Front end piece of a servo motor; it bolts the motor to the machine. Distances run rearward from the mounting face, on the shaft axis.

- Machine: 130 mm square flange, 110 h7 pilot 6 high, four 9 mm holes on a 145 circle. Fitters must be able to push a seized pilot out.
- Shaft seal 30 x 47 x 5, from -4 to 1.
- Bearing 30 x 62 x 16, from 3 to 19. A flat ring, 84 outside and 54 inside, clamps it with three M3 screws at 36 radius.
- Motor frame: joint face at 19, register bore 123 JS7 and 5 deep, sealed. Four M6 screws from the front at (-33.25, 59.5) and each quarter turn; heads below the mounting face.
- Winding ends fill radii 42 to 57.5 from 9 rearward.
- Bearing loads: 930 N across, 500 N along. Motor torque: 23.3 N m.
- Hosed down; up to 120 C.
- 20,000 a year.

The shape is mostly pockets and bosses round a few accurate diameters, so at 20,000 a year I die cast it in A380 and turn only the fitting faces, with 0.6 mm of stock on them.

The flange is 12 mm thick. Between pilot and bearing hub a recess leaves a 3.8 mm web, crossed by three 11 mm spokes. Pockets cored from behind keep the lugs and corners from freezing as thick lumps.

The bearing seat is 61.98 mm, a light press. Its hub stops at 18.85, so the bearing stands 0.15 proud and the clamp ring bears on it, not on the casting.

The spigot is 122.98 mm and 4.5 long. Its groove leaves 1.12 mm for a 1.5 mm O-ring cord, a 25 % squeeze. Notches 8.4 deep sink the M6 heads and their 1.6 mm washers by 0.8 mm. Four M4 holes on the 145 circle take jacking screws.

CAD program (build123d, mm):

```python
"""Front bracket."""

import functools
from math import cos, radians, sin, tan
from build123d import *

DRAFT, CORE_DRAFT = 1, 2
STOCK = 0.6  # on faces that are turned
LEAD_IN = 0.5
GROOVE_W = 2
GROOVE_DEPTH = 1.12
GROOVE_LAND = 0.8
FLANGE, FLANGE_CORNER, FLANGE_T, FLANGE_PARTING = 130, 22.5, 12, 10
HALF = FLANGE / 2
PILOT_D, PILOT_H = 109.98, 6
MOUNT_CIRCLE, MOUNT_HOLE = 145, 9
JACK_ANGLE, JACK_MOUTH = 52.5, 5  # four countersunk M4 holes on the same circle, for jacking screws
RECESS_R, RECESS_FLOOR, HUB_R = 50.5, 1, 33
SPOKE_W, SPOKE_TOP, SPOKE_ANGLE = 11, -3.5, 30
NOTCH_W, NOTCH_FLOOR = 12.5, 8.4
WEB_BACK, BEARING_HUB_R, POCKET_FLOOR = 4.8, 35.5, 3.5
FRAME_R = 64
FRAME_FRONT = 19
RIB_IN = 27.5
RIB_W = 11.5
RIB_MID = RIB_IN + RIB_W / 2
BOLT_AT = (-RIB_MID, 59.5)  # four M6 bolts, set like a pinwheel
REGISTER_D, SPIGOT_L, SPIGOT_BORE_R = 123, 4.5, 58.6  # the frame's register bore, then this spigot's length and inner radius
REGISTER_PLAY = 0.02  # JS7 on h7: the spigot lines the bearing up with the frame
SEAL_D = 47
SEAL_BACK = 1
FRONT_BEARING, FRONT_BEARING_Z = (30, 62, 16, 40), 3  # 6206: bore, outside, width, inner ring
FRONT_SEAT_TIGHT = 0.02
RETAINER_BORE = 54
RETAINER_SCREW_R = 36
RETAINER_Z, RETAINER_NIP = FRONT_BEARING_Z + FRONT_BEARING[2], 0.15  # the bearing stands proud of its hub even at its narrowest, so the retainer clamps it
HUB_BACK = RETAINER_Z - RETAINER_NIP
PITCH = {3: 0.5, 4: 0.7, 5: 0.8, 6: 1}
UP = (Align.CENTER, Align.CENTER, Align.MIN)
DOWN = (Align.CENTER, Align.CENTER, Align.MAX)


def across(z):
    return Plane.XY.offset(z)


def lean(depth, angle=DRAFT):
    return depth * tan(radians(angle))


def polar(r, angle):
    return r * cos(radians(angle)), r * sin(radians(angle))


def turned(point, angle):
    x, y = point
    return x * cos(radians(angle)) - y * sin(radians(angle)), x * sin(radians(angle)) + y * cos(radians(angle))


def pinwheel(point):
    return [turned(point, 90 * k) for k in range(4)]


def circle_of(r, count, first=0):
    return [polar(r, first + 360 * k / count) for k in range(count)]


def outline(points, plane=Plane.XY):
    """A polygon; a third number rounds that corner."""
    with BuildSketch(plane) as sketch:
        with BuildLine():
            Polyline(*[p[:2] for p in points], close=True)
        make_face()
        for x, y, radius in (p for p in points if len(p) == 3):
            fillet(sketch.vertices().sort_by_distance((x, y, 0))[0], radius)
    return sketch.sketch


def section(*points):
    """Half a section of a round piece, as (radius, z) or (radius, z, fillet)."""
    return outline(points, Plane.XZ)


def tapped(d, thread):
    """A blind tapped hole down from z = 0: the thread at its major diameter, the tap drill's run-out and its point."""
    core, depth = (d - PITCH[d]) / 2, thread + 2 * PITCH[d]
    with BuildPart() as hole:
        revolve(section((0, 0), (d / 2, 0), (d / 2, -thread), (core, -thread), (core, -depth), (0, -depth - lean(core, 20))), Axis.Z)
    return hole.part


def from_rear(points, z):
    return [Pos(x, y, z) for x, y in points]


def spigot(d, play, face, length):
    """Outside of a spigot from its root to its end, with its O-ring groove; length is signed."""
    r, floor, way = (d - play) / 2, d / 2 - GROOVE_DEPTH, 1 if length > 0 else -1
    near, far = face + way * GROOVE_LAND, face + way * (GROOVE_LAND + GROOVE_W)
    return [(r, face), (r, near), (floor, near), (floor, far), (r, far), (r, face + length - way * LEAD_IN), (r - LEAD_IN, face + length)]


MOUNT_HOLES = circle_of(MOUNT_CIRCLE / 2, 4, 45)
JACK_HOLES = circle_of(MOUNT_CIRCLE / 2, 4, JACK_ANGLE)
BOLTS = pinwheel(BOLT_AT)
RETAINER_ANGLE = SPOKE_ANGLE + 60
RETAINER_SCREWS = circle_of(RETAINER_SCREW_R, 3, RETAINER_ANGLE)
RETAINER_THREAD = 9
CLEARANCE = {3: 3.4, 4: 4.5, 6: 6.6}


def lugs(z, sides):
    """The blocks that meet the frame's ribs: side -1 carries the bolts."""
    with BuildSketch(across(z)) as sketch:
        with PolarLocations(0, 4):
            with Locations(*[(side * RIB_MID, HALF) for side in sides]):
                RectangleRounded(RIB_W, 16, 0.8, align=(Align.CENTER, Align.MAX))
    return sketch.sketch


def front_pockets():
    """Cored from behind, so that the lugs and the flange's corners freeze sound."""
    with BuildPart() as pockets:
        with BuildSketch(across(FRAME_FRONT + STOCK)):
            with PolarLocations(0, 4):
                with Locations((RIB_MID, 59.2)):
                    RectangleRounded(7, 7.4, 2.5)
        extrude(amount=POCKET_FLOOR - FRAME_FRONT - STOCK, taper=1.5)
        with BuildSketch(across(FLANGE_T)):
            with PolarLocations(0, 4):
                with Locations((-42.7, 55.2)):
                    SlotOverall(12.6, 4.4, rotation=90)
                with Locations((43, 50.7)):
                    Circle(2)
                with Locations((23, 62.1), (-22.8, 62.1)):
                    SlotOverall(4.4, 2.8)
        extrude(amount=POCKET_FLOOR - FLANGE_T, taper=1.5)
        with Locations(*from_rear(JACK_HOLES, FLANGE_T)):
            Cone(1.2, 1.5, FLANGE_T + STOCK, align=DOWN)
        with Locations(*from_rear(BOLTS, FRAME_FRONT + STOCK)):
            Cone(2.6, 3, FRAME_FRONT + STOCK - NOTCH_FLOOR, align=DOWN)
    return pockets.part


@functools.cache
def front_casting():
    end, hub_end, throat = FRAME_FRONT + SPIGOT_L + STOCK, HUB_BACK + STOCK, SEAL_D / 2 - 2 - STOCK
    with BuildPart() as casting:
        with BuildSketch(across(FLANGE_PARTING)) as flange:
            RectangleRounded(FLANGE, FLANGE, FLANGE_CORNER)
        extrude(amount=-FLANGE_PARTING - STOCK, taper=DRAFT)
        extrude(flange.sketch, FLANGE_T - FLANGE_PARTING, taper=DRAFT)
        extrude(lugs(FLANGE_PARTING, (-1, 1)), FRAME_FRONT + STOCK - FLANGE_PARTING, taper=DRAFT)
        # Pilot, rim and spigot
        revolve(section((0, -PILOT_H), (PILOT_D / 2 + STOCK, -PILOT_H), (PILOT_D / 2 + STOCK + lean(PILOT_H), 0), (FRAME_R + lean(9), FLANGE_PARTING),
                        (FRAME_R, FRAME_FRONT + STOCK), (REGISTER_D / 2 + STOCK, FRAME_FRONT + STOCK), (REGISTER_D / 2 + STOCK - 0.1, end), (0, end)), Axis.Z)
        # Recess in the pilot, crossed by three spokes
        with BuildPart(mode=Mode.SUBTRACT):
            revolve(section((HUB_R - 0.8, -PILOT_H - 1), (HUB_R - 0.8, -PILOT_H), (HUB_R - 0.2, -PILOT_H + 0.5), (HUB_R + 0.2, RECESS_FLOOR, 1.5),
                            (RECESS_R - 0.6, RECESS_FLOOR, 1.5), (RECESS_R, -PILOT_H + 0.4), (RECESS_R + 0.5, -PILOT_H), (RECESS_R + 0.5, -PILOT_H - 1)), Axis.Z)
            spoke = [(-SPOKE_W / 2 + 0.3, SPOKE_TOP, 1.2), (SPOKE_W / 2 - 0.3, SPOKE_TOP, 1.2), (SPOKE_W / 2 + 0.1, RECESS_FLOOR + 1), (-SPOKE_W / 2 - 0.1, RECESS_FLOOR + 1)]
            for k in range(3):
                extrude(outline(spoke, Plane.YZ.rotated((0, 0, SPOKE_ANGLE + 120 * k))), PILOT_D / 2, dir=(*polar(1, SPOKE_ANGLE + 120 * k), 0), mode=Mode.SUBTRACT)
        # Room for the coil ends, with the retainer's bosses
        with BuildPart(mode=Mode.SUBTRACT):
            revolve(section((0, end), (0, hub_end), (BEARING_HUB_R, hub_end), (BEARING_HUB_R + lean(14, CORE_DRAFT), WEB_BACK, 1.5),
                            (SPIGOT_BORE_R - lean(18, 1.5), WEB_BACK, 1), (SPIGOT_BORE_R, end)), Axis.Z)
            with BuildSketch(across(WEB_BACK - 1)):
                with PolarLocations(RETAINER_SCREW_R - 0.5, 3, RETAINER_ANGLE):
                    SlotCenterToCenter(1, 8)
            extrude(amount=hub_end - WEB_BACK + 1, taper=CORE_DRAFT, mode=Mode.SUBTRACT)
        # Cored seats of the seal and the bearing, with a relief between them
        seat, floor, relief = FRONT_BEARING[1] / 2 - STOCK, FRONT_BEARING_Z + STOCK, RETAINER_BORE / 2
        revolve(section((0, -PILOT_H), (SEAL_D / 2 - STOCK + 0.15, -PILOT_H), (SEAL_D / 2 - STOCK - 0.15, SEAL_BACK - STOCK, 0.8), (throat, SEAL_BACK - STOCK),
                        (throat + 0.1, floor), (relief - 2.4, floor), (relief - 2.2, SEAL_BACK, 0.8), (relief - 0.2, SEAL_BACK, 0.8), (relief, floor),
                        (seat - 0.3, floor, 0.8), (seat + 0.25, hub_end), (0, hub_end)), Axis.Z, mode=Mode.SUBTRACT)
        # Notches for the bolt heads, and cored mounting holes
        with BuildSketch(across(-STOCK)):
            with PolarLocations(0, 4):
                with Locations((BOLT_AT[0], BOLT_AT[1] + 6)):
                    SlotCenterToCenter(12, NOTCH_W, rotation=90)
        extrude(amount=NOTCH_FLOOR + STOCK, taper=CORE_DRAFT, mode=Mode.SUBTRACT)
        add(front_pockets(), mode=Mode.SUBTRACT)
        with Locations(*from_rear(MOUNT_HOLES, -STOCK)):
            Cone(MOUNT_HOLE / 2 - 0.2, MOUNT_HOLE / 2 - 0.6, FLANGE_T + STOCK, align=UP, mode=Mode.SUBTRACT)
    return casting.part


FAR = 90
PILOT_CUT = [(PILOT_D / 2 - LEAD_IN, -PILOT_H), (PILOT_D / 2, -PILOT_H + LEAD_IN), (PILOT_D / 2, 0)]
SEAL_CUT = [(SEAL_D / 2 + LEAD_IN, -PILOT_H), (SEAL_D / 2, -PILOT_H + LEAD_IN), (SEAL_D / 2, SEAL_BACK), (SEAL_D / 2 - 2, SEAL_BACK)]
FRONT_SEAT_R = (FRONT_BEARING[1] - FRONT_SEAT_TIGHT) / 2
FRONT_SEAT_CUT = [(FRONT_SEAT_R + LEAD_IN, HUB_BACK), (FRONT_SEAT_R, HUB_BACK - LEAD_IN), (FRONT_SEAT_R, FRONT_BEARING_Z),
                  (RETAINER_BORE / 2 + 0.5, FRONT_BEARING_Z), (RETAINER_BORE / 2, FRONT_BEARING_Z - 0.5), (SEAL_D / 2 - 2, FRONT_BEARING_Z - 0.5)]
FRONT_SPIGOT = spigot(REGISTER_D, REGISTER_PLAY, FRAME_FRONT, SPIGOT_L)

end = FRAME_FRONT + SPIGOT_L
with BuildPart() as bracket:
    add(front_casting())
    # Turned: mounting face and pilot; seal and bearing seats; joint face and spigot
    revolve(section(*PILOT_CUT, (FAR, 0), (FAR, -PILOT_H)), Axis.Z, mode=Mode.SUBTRACT)
    revolve(section((0, -PILOT_H), *SEAL_CUT, *FRONT_SEAT_CUT[::-1], (42, HUB_BACK), (42, end), (0, end)), Axis.Z, mode=Mode.SUBTRACT)
    revolve(section((FAR, FRAME_FRONT), *FRONT_SPIGOT, (50, end), (50, end + 2), (FAR, end + 2)), Axis.Z, mode=Mode.SUBTRACT)
    with Locations(*MOUNT_HOLES):
        Cylinder(MOUNT_HOLE / 2, 2 * FLANGE_T + 2, mode=Mode.SUBTRACT)
    with Locations(*BOLTS):
        Cylinder(CLEARANCE[6] / 2, FRAME_FRONT, align=UP, mode=Mode.SUBTRACT)
    with Locations(*JACK_HOLES):
        Cylinder(2, FLANGE_T, align=UP, mode=Mode.SUBTRACT)
        Cone(JACK_MOUTH / 2, JACK_MOUTH / 2 - 1, 1, align=UP, mode=Mode.SUBTRACT)
    with Locations(*from_rear(RETAINER_SCREWS, HUB_BACK)):
        add(tapped(3, RETAINER_THREAD), mode=Mode.SUBTRACT)

result = bracket.part
```
